Background: a robot joint's motor is closed at the rear by this cover, which also carries the rotor's rear bearing, the holding brake and a circuit board. 800 a year.

Measured from the rear face of the motor case:
- Case: 90 mm outside, 76 mm bore, four M3 threads on an 82 circle at 45°.
- Ball bearing 25 × 37 × 7, from 0 to 7 inside the case. A spring pushes the rotor rearward with 200 N, and the bearing must stop it.
- Brake magnet: ring of 41.05 bore and 73 outside, rear face 2 inside the case, three M3 threads on a 62 circle from 30°. Its air gap is 0.2, its torque 2 N m.
- Brake leads leave at radius 33, at 90°, in a 6 mm bush.
- A turning encoder ring, 42 across, begins 4.4 behind the case.
- Board: underside 10 behind, three M2.5 screws on a 50 circle at 110°, 226° and 330°.

The brake works across 0.2 mm, so bearing seat and magnet face must be true to each other. Both are turned in one piece of 6061 bar.

The cover is a 90 mm plate, 4 thick, which stays 0.4 clear of the encoder ring. A 75.97 spigot, 2 high, centres it in the case, and its face carries the magnet. A 41 mm boss rises 7 mm from the plate: inside, it is the bearing's 37.01 seat; outside, it centres the magnet.

The plate's opening is 33 mm, which leaves a 2 mm ledge behind the bearing's outer ring. This takes the spring's 200 N and fixes the rotor's place, and with it the brake gap.

At the board's screws plate and spigot are together 6 mm thick, so the M2.5 threads go right through. The magnet's M3 screws are countersunk from behind and stay clear of the board.

The part in CadQuery (millimetres):

```python
"""Large end bell. z = 0 is the joint's split, where its two links meet; the rear face of the motor case is at z = -110.2, and z points into the case."""

import math
import cadquery as cq

TAP_SIZE = 2.5
CLEARANCE = 3.4  # M3
SUNK_HEAD = 2.24  # ISO 10642 head, in thread diameters
sunk_below = 0.1  # a countersunk head lies this far under a flat face
lead_in = 0.5  # chamfer on bores, spigots and seats
slip = 0.03  # play of a located or bonded fit, off the shaft
board_circle = 50
BOARD_ANGLES = (110, 226, 330)

ball = (25, 37, 7)
case_d = 90
stator_d = 76
brake_circle = 62
bell = 4
bell_circle = 82
lead = 4
lead_hole = lead + 2

case_back = -110.2
bell_z = case_back + 2
bell_back = case_back - bell


def polar(r, angle):
    return (r * math.cos(math.radians(angle)), r * math.sin(math.radians(angle)))


seat, boss, spigot, top, ledge = ball[1] + 0.01, ball[1] + 4, stator_d - slip, case_back + ball[2], ball[1] - 4

# flange, spigot and bearing boss
body = (
    cq.Workplane("XY", origin=(0, 0, bell_back))
    .circle(case_d / 2).extrude(bell)
    .edges("%CIRCLE").chamfer(0.3)
    .faces(">Z").workplane()
    .circle(spigot / 2).extrude(bell_z - case_back)
    .faces(">Z").edges().chamfer(lead_in)
    .faces(">Z").workplane()
    .circle(boss / 2).extrude(top - bell_z)
    .faces(">Z").edges().chamfer(0.3)
)

# bearing seat, with a ledge behind it
body = (
    body.faces(">Z").workplane()
    .cboreHole(ledge, seat, top - case_back)
    .faces(">Z").edges(cq.selectors.RadiusNthSelector(0)).chamfer(lead_in)
)

# bell screws, board screws and the brake's lead
body = (
    body.faces(">Z").workplane(origin=(0, 0, top))
    .polarArray(bell_circle / 2, 45, 360, 4).hole(CLEARANCE)
    .pushPoints([polar(board_circle / 2, a) for a in BOARD_ANGLES]).hole(TAP_SIZE)
    .pushPoints([polar(stator_d / 2 - 5, 90)]).hole(lead_hole)
)

# brake screws, countersunk from the rear, where y is reversed
rear = cq.Workplane(cq.Plane(origin=(0, 0, bell_back), xDir=(1, 0, 0), normal=(0, 0, -1)))
result = (
    body.copyWorkplane(rear)
    .polarArray(brake_circle / 2, -30, 360, 3)
    .cskHole(CLEARANCE, SUNK_HEAD * 3 + 2 * sunk_below, 90)
)
```
